Clear windows close the front of a row of sample bays. At the row's near end, an upright clamps the last window's edge and ties a bay wall to the tray. Datum: the upright's back face, x = 0 at the middle of that wall, x into the bay, y up from the tray's underside.

- The tray ends at x = −15. Its front rail is 40 high, with slots for M4 nuts at y = 10 and 30.
- The wall has M4 threads at (0, 92) and (0, 160).
- The window stands behind the upright from y = 45 to 185.
- A 120 mm wide sample is centred on x = 97.5 and no metal may cover it.
- The front must be free of projecting heads.
- If all samples lean on the window, this upright takes 50 N at y = 115.

Make 10 a year in a general machine shop.

The sample's edge lies at x = 37.5, so the upright must end before that. A 44.45 mm flat bar, flush with the tray's end at x = −15, reaches x = 29.45 and still covers the window's edge well.

It is 6061-T6, 9.525 mm thick, sawn to 185 mm to meet the window's top, then drilled and counterbored from the front. The counterbores are 4.5 mm deep, so 4 mm M4 heads lie below the face and about 5 mm remains under them.

Two screws at (0, 92) and (0, 160) draw the wall and the window together. Three hold the bar to the rail: two at x = 20, one in each slot, and one at (0, 10).

Bending is greatest at the upper slot: 50 × 85 = 4250 N mm. Across the counterbored section, 36.45 × 9.525² / 6 = 551 mm³, that is 7.7 MPa.

CAD program (build123d, mm):

```python
"""Near upright."""

from build123d import *

CLEAR = {3: 3.4, 4: 4.5, 5: 5.5, 6: 6.6, 8: 9}
COUNTERBORE = {4: 8, 6: 11}
TRAY_GRID, TRAY_TALL = 20, 40
TRAY_L = 1200
BAYS = 6
BAY = 195
UPRIGHT_YS = [(k - BAYS / 2) * BAY for k in range(BAYS + 1)]
TRAY_SLOTS = (TRAY_GRID / 2, TRAY_TALL - TRAY_GRID / 2)
UPRIGHT_W, UPRIGHT_H, UPRIGHT_T, UPRIGHT_SINK, UPRIGHT_SCREW = 57.15, 185, 9.525, 4.5, 20
END_W = 44.45
END_SHIFT = TRAY_L / 2 - UPRIGHT_YS[-1] - END_W / 2  # an end upright's middle, negative as it lies inward of its divider
HOLDER_ZS = (92, 160)  # screws into the dividers, over the tray's underside


def sunk(size, depth):
    """A counterbored clearance hole at the current locations."""
    CounterBoreHole(CLEAR[size] / 2, COUNTERBORE[size] / 2, depth)


def upright_holes(end=0):
    """end: -1 at the tray's near end, 1 at its far end."""
    columns = (-end * UPRIGHT_SCREW,) if end else (-UPRIGHT_SCREW, UPRIGHT_SCREW)
    return [(x, z) for x in columns for z in TRAY_SLOTS] + [(0, TRAY_SLOTS[0])] * abs(end), [(0, z) for z in HOLDER_ZS]


end = -1

low, high = upright_holes(end)
with BuildPart() as bar:
    with Locations((end * END_SHIFT, 0)):
        Box(END_W if end else UPRIGHT_W, UPRIGHT_H, UPRIGHT_T, align=(Align.CENTER, Align.MIN, Align.MIN))
    with Locations((0, 0, UPRIGHT_T)), Locations(*low, *high):
        sunk(4, UPRIGHT_SINK)

result = bar.part
```
